Deep inside a robot's shoulder reducer, three 63-tooth gears (module 1.5, 20°) stand round the motor's axis at 60.75 mm from it, and this pinion must drive all three at once with up to 69 N m at 4,183 rpm. From the motor's mounting face, the gears lie at 134 to 150 mm, the greased cavity ends at 164 mm, and the way in is a 56 mm bore; a 50 × 68 × 8 mm lip seal at 8 to 16 mm runs on the pinion and keeps grease out of the motor. The motor's 35 mm shaft has its shoulder at 6 mm and its end at 55 mm, an M8 thread in that end, and a 10 mm key standing 3 mm proud as far as 47 mm. Yearly need: 400.

The gears start 79 mm beyond the end of the shaft, so the pinion is a long one: a sleeve on the shaft, a neck, and 18 teeth at the far end.

The sleeve is 50 mm in diameter, which serves as the seal's track. That surface passes the lip at 11 m/s, so 16MnCr5 suits it as well as the teeth: both are case hardened, and the track is ground.

The neck is 23 mm, just under the 23.25 mm root, so the hob runs out over it. With its 9 mm bore it sees 69,000/2,330 = 30 MPa in torsion. It needs no bearing at the end, because three evenly spaced gears balance their side forces.

The teeth span 130 to 152 mm and overlap the gears at both ends. A long M8 screw through the bore draws the pinion on to the shaft's shoulder; its head ends 4 mm short of the cavity's floor.

CAD program (build123d, mm):

```python
"""Shoulder pinion."""

import math
from collections import namedtuple
from dataclasses import dataclass, field
from build123d import *

LEAD_IN = 0.5
KEYS = {10: (3, 1.2), 14: (5, 2), 24: (8, 3), 35: (10, 3)}  # DIN 6885: width, and height over the shaft
KEY_ROOM = 0.3
Servo = namedtuple("Servo", "frame flange pilot pilot_l pcd screw stator brake encoder encoder_d shaft shoulder shaft_l tap")
SERVO_S = Servo(176, 18, 114.3, 3, 200, 12, 118, 42, 46, 104, 35, 6, 55, 8)
SERVO_L = SERVO_S._replace(stator=134)
Mesh = namedtuple("Mesh", "module pinion wheel start end")  # start, end: the pinion's teeth, from the motor's face
MESH_L = Mesh(1.5, 18, 63, 130, 152)
BACKLASH = 0.08  # off each tooth


def level(z, way=1):
    """The plane at z that faces up (sketch x, y) or down (sketch x, -y)."""
    return Plane((0, 0, z), x_dir=(1, 0, 0), z_dir=(0, 0, way))


def polar(r, angle, centre=(0, 0)):
    return centre[0] + r * math.cos(math.radians(angle)), centre[1] + r * math.sin(math.radians(angle))


def oblong(u0, u1, v0, v1, r):
    return [(u0, v0, r), (u1, v0, r), (u1, v1, r), (u0, v1, r)]


def outline(corners):
    """The face inside corners (u, v) or (u, v, radius)."""
    points, arcs, edges = [Vector(*c[:2]) for c in corners], [], []
    for k, (p, corner) in enumerate(zip(points, corners)):
        r = corner[2] if len(corner) > 2 else 0
        back, on = (points[k - 1] - p).normalized(), (points[(k + 1) % len(points)] - p).normalized()
        half = math.radians(back.get_angle(on)) / 2
        arcs.append((p + back * (r / math.tan(half)), p + (back + on).normalized() * (r / math.sin(half) - r), p + on * (r / math.tan(half))) if r else (p, None, p))
    for (a, middle, b), following in zip(arcs, arcs[1:] + arcs[:1]):
        if middle is not None:
            edges.append(Edge.make_three_point_arc(a, middle, b))
        if (following[0] - b).length > 1e-5:
            edges.append(Edge.make_line(b, following[0]))
    face = Face(Wire(edges))
    return face if face.normal_at().Z > 0 else -face


def prism(plane, corners, height):
    return Solid.extrude(plane * outline(corners), plane.z_dir * height)


def turned(corners, plane=Plane.XY):
    """The section (r, z) or (r, z, radius) revolved about the plane's normal."""
    return Solid.revolve(plane * (Plane.XZ * outline(corners)), 360, Axis(plane.origin, plane.z_dir))


@dataclass
class Round:
    """A turned piece along z from start. outer, inner: steps of (diameter, up to z). Every outside edge is chamfered, but for screw holes.

    tapers, flares: {z: (length, depth)} for the outer and inner edges that have a longer chamfer. grooves: (diameter, from z, to z) in the outside."""
    start: float
    outer: list
    inner: list = ()
    tapers: dict = field(default_factory=dict)
    flares: dict = field(default_factory=dict)
    grooves: list = ()

    def line(self, steps, way):
        corners, z = [(steps[0][0] / 2 - 2 * way, self.start)], self.start
        for d, end in steps:
            corners, z = corners + [(d / 2, z), (d / 2, end)], end
        corners.append((corners[-1][0] - 2 * way, z))
        out = []
        for a, b, c in zip(corners, corners[1:], corners[2:]):
            back, on = Vector(*a) - Vector(*b), Vector(*c) - Vector(*b)
            size = LEAD_IN if min(back.length, on.length) > 1.2 else 0.2
            length, depth = (self.tapers if way > 0 else self.flares).get(b[1], (size, size))
            out += [tuple(Vector(*b) + v.normalized() * (length if v.Y else depth))[:2] for v in (back, on)] if b[0] > (0 if way > 0 else 4.5) and way * on.cross(back).Z > 0 else [b]
        return out

    def lines(self):
        """The outer and the inner outline (r, z)."""
        return self.line(self.outer, 1), self.line(self.inner or [(0, self.outer[-1][1])], -1)

    def solid(self):
        outer, inner = self.lines()
        for d, z0, z1 in self.grooves:
            k = next(k for k, (_, z) in enumerate(outer) if z > z0)
            outer[k:k] = [(outer[k][0], z0), (d / 2, z0), (d / 2, z1), (outer[k][0], z1)]
        return turned(outer + inner[::-1])


def cut_teeth(module, teeth, z0, z1):
    """Cuts 20 degree involute gaps into the part in hand; a tooth stands on +x."""
    pitch = module * teeth / 2
    base, root, tip = pitch * math.cos(math.radians(20)), pitch - 1.25 * module, pitch + module + 0.2
    involute = lambda r: math.tan(a := math.acos(min(base / r, 1))) - a
    half = lambda r: math.degrees((math.pi * module / 2 + BACKLASH) / (2 * pitch) + involute(r) - involute(pitch))
    radii = [max(root, base) + (tip - max(root, base)) * (k / 4) ** 1.5 for k in range(5)]
    flanks = [[Vector(*polar(r, way * half(r)), z0) for r in radii] for way in (1, -1)]
    floor = [flanks[0][0], *(Vector(*polar(root, way * half(root)), z0) for way in (1, -1) if root < base), flanks[1][0]]
    edges = [*map(Edge.make_spline, flanks), *map(Edge.make_line, floor, floor[1:]), Edge.make_line(flanks[0][-1], flanks[1][-1])]
    gap = Solid.extrude(Face(Wire(edges)), (0, 0, z1 - z0))
    add([gap.rotate(Axis.Z, (k + 0.5) * 360 / teeth) for k in range(teeth)], mode=Mode.SUBTRACT)


def keyway(shaft, z0, z1, room=KEY_ROOM):
    """A key on +x, or with room the way for it."""
    width, over = KEYS[shaft]
    half = width / 2 - (0 if room else 0.01)
    return prism(level(z0), oblong(0, shaft / 2 + over + room, -half, half, 0), z1 - z0)


L_SEAL = (50, 68, 8)


def tip_d(mesh):
    return mesh.module * (mesh.pinion + 2)


SHOULDER_PINION = Round(SERVO_L.shoulder, [(L_SEAL[0], 68), (23, MESH_L.start), (tip_d(MESH_L), MESH_L.end)], [(SERVO_L.shaft, 58), (9, MESH_L.end)])


def pinion_keyway(blank):
    """A blind keyway stops short of the bore's floor, which leaves room for the chips."""
    (bore, depth), *beyond = blank.inner
    return bore, blank.start, depth - 8 * bool(beyond)


blank = SHOULDER_PINION
mesh = MESH_L

with BuildPart() as piece:
    add(blank.solid())
    cut_teeth(mesh.module, mesh.pinion, mesh.start, mesh.end)
    add(keyway(*pinion_keyway(blank)), mode=Mode.SUBTRACT)

result = piece.part
```
